At each end of a robot arm's shoulder shaft, something must carry the turning moment from the shaft into a 1.2 mm steel arm plate. Datum: the plate's outer face, on the shaft's axis, outward positive.

- Shaft: steel, 5.95 mm, ends at 9 mm. A 3 mm reamed hole crosses it at 4.5 mm.
- Plate: two 3 mm reamed holes, on opposite sides at 10 mm radius. Their line is square to the shaft's cross hole.
- Available screws: shoulder screws with 2.98 mm shanks and M2.5 ends. The cross screw's shank is 16 mm long, the plate's screws' 6 mm. The nuts are 5 mm across flats and 2 mm high, the cross screw's 2.75 mm with its locking collar. Heads for the plate's screws may lie inside the plate.
- Moment: 2.4 N m when the motor stalls, possibly all at one end, in both directions.
- Play must be small, since the gripper is 200 mm away.
- The arm must come off for service.
- 100 a year, indoors.

Friction on a smooth shaft won't hold 2.4 N m reliably, so every joint here is a close-fitting shank in a reamed hole. The question is whether plastic can bear it. The cross screw's shank bears on 5.25 mm of hub on one side of the shaft and 4.75 on the other, at mean radii of 5.6 and 5.4 mm. That gives 218 N a side, or up to 15 MPa, which acetal carries. It mills quickly from plate and needs no coating.

The body is 17 mm round and 9 mm thick, flush with the shaft's end. Two lobes of 5 mm radius reach out to the plate's screws, and 3.5 mm fillets join them to the body. Two sides are flattened to 16.5 mm across as seats for the cross screw's head and nut.

The lobes have hexagonal pockets, 5.1 mm across flats and 3 mm deep, which sink the nuts and keep them from turning. The cross hole is drilled and reamed in a jig. The bore is 6 mm. Its small countersink only breaks the outer edge: the shaft enters from the plate's side, led by the 0.4 mm chamfer on its own end.

CAD program (OpenSCAD, mm):

```openscad
// Arm hub.

$fn = 96;
eps = 0.01;

BORE = 6;  // for the 5.95 mm shaft
LEAD_IN = 0.4;
ARM_HUB_D = 17;
ARM_HUB_T = 9;
LOBE_AT = 10;
LOBE_R = 5;
// for an ISO 4032 M2.5 nut
POCKET_AF = 5.1;
POCKET_R = 0.55;
POCKET_DEPTH = 3;
FITTED_HOLE = 3;
ARM_HUB_FLATS = 16.5;
NECK_R = 3.5;

module both_sides(y) {
    for (side = [1, -1])
        translate([0, side * y]) children();
}

module outline() {
    intersection() {
        offset(r = -NECK_R) offset(delta = NECK_R) union() {
            hull() both_sides(LOBE_AT) circle(LOBE_R);
            circle(d = ARM_HUB_D);
        }
        square([ARM_HUB_FLATS, 4 * LOBE_AT], center = true);  // seats for the cross screw's head and nut
    }
}

module bore() {
    translate([0, 0, -eps])
        cylinder(d = BORE, h = ARM_HUB_T + 2 * eps);
    translate([0, 0, ARM_HUB_T - LEAD_IN])
        cylinder(r1 = BORE / 2, r2 = BORE / 2 + LEAD_IN + eps, h = LEAD_IN + eps);
}

module pocket() {
    offset(r = POCKET_R) offset(delta = -POCKET_R)
        circle(r = POCKET_AF / 2 / cos(30), $fn = 6);
}

difference() {
    linear_extrude(ARM_HUB_T) outline();
    bore();
    both_sides(LOBE_AT) {
        translate([0, 0, -eps])
            cylinder(d = FITTED_HOLE, h = ARM_HUB_T + 2 * eps);
        translate([0, 0, ARM_HUB_T - POCKET_DEPTH])
            linear_extrude(POCKET_DEPTH + eps) pocket();
    }
    translate([0, 0, ARM_HUB_T / 2])
        rotate([0, 90, 0])
            cylinder(d = FITTED_HOLE, h = 2 * ARM_HUB_D, center = true);
}
```
